This lever turns an air cylinder's push into the closing of a jaw at the foot of a leg. One per jaw, ten a year.

Datum is the gripped pole's axis, jaw shut; "inboard" is toward the cylinder.
- The jaw's half shell, 80 mm outside, lies below a plane that rises 35 degrees outboard.
- The hinge is 45.9 mm inboard and 32.1 mm down, with a dry bush 18 mm outside.
- The cylinder's pin is 134 mm inboard and 12 mm up. Its clevis is 32 mm wide inside. Two flanged bushes, 23 mm outside with 3.2 mm flanges, go between clevis and lever.
- The fixed half shell and its ear fill the space above the hinge.

The cylinder pushes down with 3,200 N, leaning 4 degrees, and swings the jaw about 45 degrees. Shut, nothing may reach lower than 70 mm under datum. The hinge has a second bearing farther along the pole.

The pin sits above the hinge. A straight arm between them, as wide as the eyes, would clear the fixed shell with the jaw shut, but run into it, by less than 1 mm, as the jaw swings fully open. The lever is therefore cranked: down from the pin, then across to the hinge and on under the jaw.

It is plasma cut from 25 mm S355. With two 3.2 mm flanges that makes 31.4 mm, which leaves 0.6 mm in the clevis.

The cross arm is 36 mm deep, from 26 to 62 mm below datum, so it respects the 70 mm limit. Beside the hinge eye it sees about 3,200 N × 73 mm = 234 N·m, and 234,000 / 5,400 = 43 MPa.

Past the hinge the plate cradles the half shell over just more than 100 degrees. That is about 74 mm of weld on each face, to carry 290 N·m of closing torque.

The eyes have radii of 19 mm at the cylinder and 15 mm at the hinge. Their bush seats are drilled and reamed after welding, so that they stay round and in line.

The model, in FreeCAD:

```python
"""Jaw lever. Drawn about the pole's axis, with the jaw shut."""

import math
import FreeCAD as App
import Part
from FreeCAD import Vector

SHELL_D = 80
SPLIT_ANGLE = 35
HINGE_R = 56
HINGE_EYE = 15
HINGE_BUSH = (16, 18, 15)
HINGE_U, HINGE_Z = -HINGE_R * math.cos(math.radians(SPLIT_ANGLE)), -HINGE_R * math.sin(math.radians(SPLIT_ANGLE))
LEVER_U = -134
LEVER_Z = 12
LEVER_ZS = (-62, -26)
EYE_R = 19
EYE_T = 25
EYE_BORE = 23


def polar(r, angle):
    return r * math.cos(math.radians(angle)), r * math.sin(math.radians(angle))


def outline(*corners):
    """The edges of an open run of lines; a corner (x, y, r) is rounded."""
    points = [Vector(c[0], c[1], 0) for c in corners]
    edges = []
    start = points[0]
    for i in range(1, len(corners)):
        corner = points[i]
        if len(corners[i]) > 2:
            r = corners[i][2]
            back = (points[i - 1] - corner).normalize()
            ahead = (points[i + 1] - corner).normalize()
            half = back.getAngle(ahead) / 2
            reach = r / math.tan(half)
            first = corner + back * reach
            middle = corner + (back + ahead).normalize() * (r / math.sin(half) - r)
            last = corner + ahead * reach
            edges.append(Part.LineSegment(start, first).toShape())
            edges.append(Part.Arc(first, middle, last).toShape())
            start = last
        else:
            edges.append(Part.LineSegment(start, corner).toShape())
            start = corner
    return edges


def arc(*points):
    return Part.Arc(*[Vector(x, y, 0) for x, y in points]).toShape()


def holes(points, d):
    """Cylinders for round holes through the plate."""
    return [Part.makeCylinder(d / 2, EYE_T, Vector(x, y, -EYE_T / 2)) for x, y in points]


def plate(edges, t):
    face = Part.Face(Part.Wire(edges))
    face.translate(Vector(0, 0, -t / 2))
    return face.extrude(Vector(0, 0, t))


(low, high), hinge = LEVER_ZS, (HINGE_U, HINGE_Z)
hinge_start = polar(HINGE_R - HINGE_EYE, 180 + SPLIT_ANGLE)
# where the hinge's eye meets the top of the lever
hinge_end = (HINGE_U - math.sqrt(HINGE_EYE ** 2 - (high - HINGE_Z) ** 2), high)

edges = outline((LEVER_U - EYE_R, LEVER_Z), (LEVER_U - EYE_R, low, 25), (16, low, 38), polar(SHELL_D / 2 + 6, 325), polar(SHELL_D / 2 - 4, 325),
                polar(SHELL_D / 2 - 2, 200 + SPLIT_ANGLE), hinge_start)
edges.append(arc(hinge_start, (HINGE_U, HINGE_Z + HINGE_EYE), hinge_end))
edges += outline(hinge_end, (LEVER_U + EYE_R, high, 12), (LEVER_U + EYE_R, LEVER_Z))
edges.append(arc((LEVER_U + EYE_R, LEVER_Z), (LEVER_U, LEVER_Z + EYE_R), (LEVER_U - EYE_R, LEVER_Z)))

result = plate(edges, EYE_T)
for hole in holes([(0, 0)], SHELL_D) + holes([hinge], HINGE_BUSH[1]) + holes([(LEVER_U, LEVER_Z)], EYE_BORE):
    result = result.cut(hole)
result = result.removeSplitter()
Part.show(result)
```
